- Closes the battery bay under a toy quadcopter and carries the cell.
- Datum: the hinge pin's axis, at the middle of its length; y runs backward, z up. Millimetres.
- The pin is 1.2 thick and 24 long. The frame's lugs for it stand from 8 to 13 on each side of the middle.
- The bay's mouth lies at z = 0. Over its walls, which are 1 thick, it is 28 wide and runs from y = 1.8 to 47.8. Its roof is at z = 4.4.
- Cell: 20 x 37.6 x 7.5, warm in flight, centred at x = -2.6, y = 22.
- Beside it, at x = 10.85, a connector 14 long, centred at y = 33.8, hangs down to z = -1.8 and must not drop.
- A threaded M2 insert, 3 long, faces down at x = -4.5, y = 44.8, z = 0.
- The floor is at z = -14.6; keep 6 clear.
- A fall presses the cell down with 24 N at the peak.
- Toy rules: opened by tool only, and the screw stays with the door.
- 200,000 a year.

The cell needs 7.5 of height and the bay gives 4.4 above its mouth, so the door has to be a tray. I make it 5 deep in PP, with a 1 floor and 0.9 walls, which leaves 0.9 over the cell.

Two knuckles, 6.8 wide, stand between the frame's lugs with 0.2 play. Their 1.4 bores turn freely on the pin. The mould parts at the rim, through the knuckles' axis, with a small slide for each bore.

At the back a tower takes an M2 screw. Its thread cuts once through a 1.2 web with a 1.6 hole; after that a 1.4 neck runs there and the screw can't fall out. Within nine turns it is free of the insert. It carries 24 x 22 / 44.8 = 12 N in a fall, which the web bears easily under a 4 mm head.

A rib 2 high stops 0.2 under the connector. Four slots let the cell's heat out.

The part in CadQuery (millimetres):

```python
"""Battery door. A tray on two knuckles. The screw's thread forms its way once through the web of the tower; after that only its neck runs there.

The origin lies on the floor under the toy, not on the hinge: the middle of the hinge pin's axis is at (0, -21.8, 14.6). The axes point as in the brief."""

import cadquery as cq

DRAFT = 0.6
WALL = 1
INSIDE_R = 0.3
ARM_Z = 20
TUB_W, TUB_L, TUB_Y, TUB_R, TUB_Z = 28, 46, 3, 1.5, 9.6
SEAM_Z, DECK_Z = 14.6, ARM_Z - WALL  # the tub's upper half belongs to the frame, its lower half is the door
BAY_W = TUB_W - 2 * WALL
TUB_FRONT, TUB_BACK = TUB_Y - TUB_L / 2, TUB_Y + TUB_L / 2
DIVIDER_T = 0.9
SLOT_W = 4.3
SLOT_X = (BAY_W - SLOT_W) / 2
CUP_R = 0.8
DOOR_T = 1
DOOR_PLAY = 0.2
PIN_D = 1.2
KNUCKLE_R = 1.6
KNUCKLE_W = 6.8
EYE_LUG_W = 5
HINGE_Y = TUB_FRONT - DOOR_PLAY - KNUCKLE_R
KNUCKLE_X = BAY_W / 2 - EYE_LUG_W - DOOR_PLAY - KNUCKLE_W / 2
LOCK_X = -4.5
LOCK_Y = TUB_BACK - 3
TOWER_D, TOWER_BORE, TOWER_WEB, CAPTIVE_HOLE = 4.4, 2.4, 1.2, 1.6
VENT_SLOT, VENT_PITCH, VENT_COUNT, VENT_Y = (26, 2), 4, 4, -0.5
CELL_L = 37.6
CELL_X, CELL_Y, CELL_Z = -(SLOT_W + DIVIDER_T) / 2, TUB_FRONT + WALL + 0.4 + CELL_L / 2, TUB_Z + DOOR_T
BT2 = dict(pitch=2, w=6.2, h=3.6, half=7, pin=1, pin_l=4, key=1)  # BT2.0 battery connector; its housings' sizes are approximate
BT2_Y, BT2_Z = CELL_Y + CELL_L / 2 - BT2["half"], DECK_Z - BT2["w"] / 2  # its halves meet here, on edge in their slot


def level(z, x=0, y=0):
    return cq.Workplane("XY", origin=(x, y, z))


def tub_outline(inset=0.0):
    return cq.Sketch().rect(TUB_W - 2 * inset, TUB_L - 2 * inset).vertices().fillet(TUB_R - inset)


def lock_boss(diameter, z, height):
    """A boss on the door screw's axis, which joins the tub's back wall."""
    r = diameter / 2
    back = TUB_BACK - WALL / 2
    return (
        level(z)
        .moveTo(LOCK_X - r, LOCK_Y)
        .threePointArc((LOCK_X, LOCK_Y - r), (LOCK_X + r, LOCK_Y))
        .lineTo(LOCK_X + r, back)
        .lineTo(LOCK_X - r, back)
        .close()
        .extrude(height, taper=DRAFT)
    )


def hinge_lugs(x, width, root):
    """Two lugs on the tub's front wall, round about the hinge pin, that run up or down to the height root."""
    profile = [
        (HINGE_Y - KNUCKLE_R, SEAM_Z),
        (TUB_FRONT + WALL / 2, SEAM_Z),
        (TUB_FRONT + WALL / 2, root),
        (TUB_FRONT - WALL, root),
    ]
    side = cq.Workplane("YZ", origin=(x, 0, 0))
    eye = side.moveTo(HINGE_Y, SEAM_Z).circle(KNUCKLE_R).extrude(width, both=True)
    foot = side.polyline(profile).close().extrude(width, both=True)
    drafted = (
        level(SEAM_Z, x, HINGE_Y)
        .rect(width, 6 * KNUCKLE_R)
        .extrude(ARM_Z - SEAM_Z + WALL, both=True, taper=DRAFT)
    )
    return eye.union(foot).intersect(drafted).mirror("YZ", union=True)


def hinge_bore(play):
    return (
        cq.Workplane("YZ")
        .moveTo(HINGE_Y, SEAM_Z)
        .circle((PIN_D + play) / 2)
        .extrude(TUB_W / 2, both=True)
    )


tub = (
    level(SEAM_Z, y=TUB_Y)
    .placeSketch(tub_outline())
    .extrude(TUB_Z - SEAM_Z, taper=DRAFT)
    .faces("<Z")
    .edges()
    .fillet(CUP_R)
)
room = (
    level(SEAM_Z, y=TUB_Y)
    .placeSketch(tub_outline(WALL - 0.1))
    .extrude(CELL_Z - SEAM_Z, taper=DRAFT)
    .faces("<Z")
    .edges()
    .fillet(INSIDE_R)
)
captive_hole = level(TUB_Z, LOCK_X, LOCK_Y).circle(CAPTIVE_HOLE / 2).extrude(TOWER_WEB)
tower_bore = (
    level(TUB_Z + TOWER_WEB, LOCK_X, LOCK_Y)
    .circle(TOWER_BORE / 2)
    .extrude(SEAM_Z - TUB_Z, taper=-DRAFT)
)
# a rib that keeps the battery connector in its slot
rib = (
    level(CELL_Z, SLOT_X, BT2_Y)
    .rect(DIVIDER_T, 2 * BT2["half"])
    .extrude(BT2_Z - BT2["w"] / 2 - DOOR_PLAY - CELL_Z, taper=DRAFT)
)
vents = (
    level(TUB_Z, CELL_X, VENT_Y)
    .rarray(VENT_PITCH, 1, VENT_COUNT, 1)
    .slot2D(*VENT_SLOT, angle=90)
    .extrude(DOOR_T)
)

result = (
    tub.cut(room)
    .union(lock_boss(TOWER_D, CELL_Z, SEAM_Z - CELL_Z))
    .cut(captive_hole)
    .cut(tower_bore)
    .union(rib)
    .cut(vents)
    .union(hinge_lugs(KNUCKLE_X, KNUCKLE_W, CELL_Z))
    .cut(hinge_bore(DOOR_PLAY))
)
```
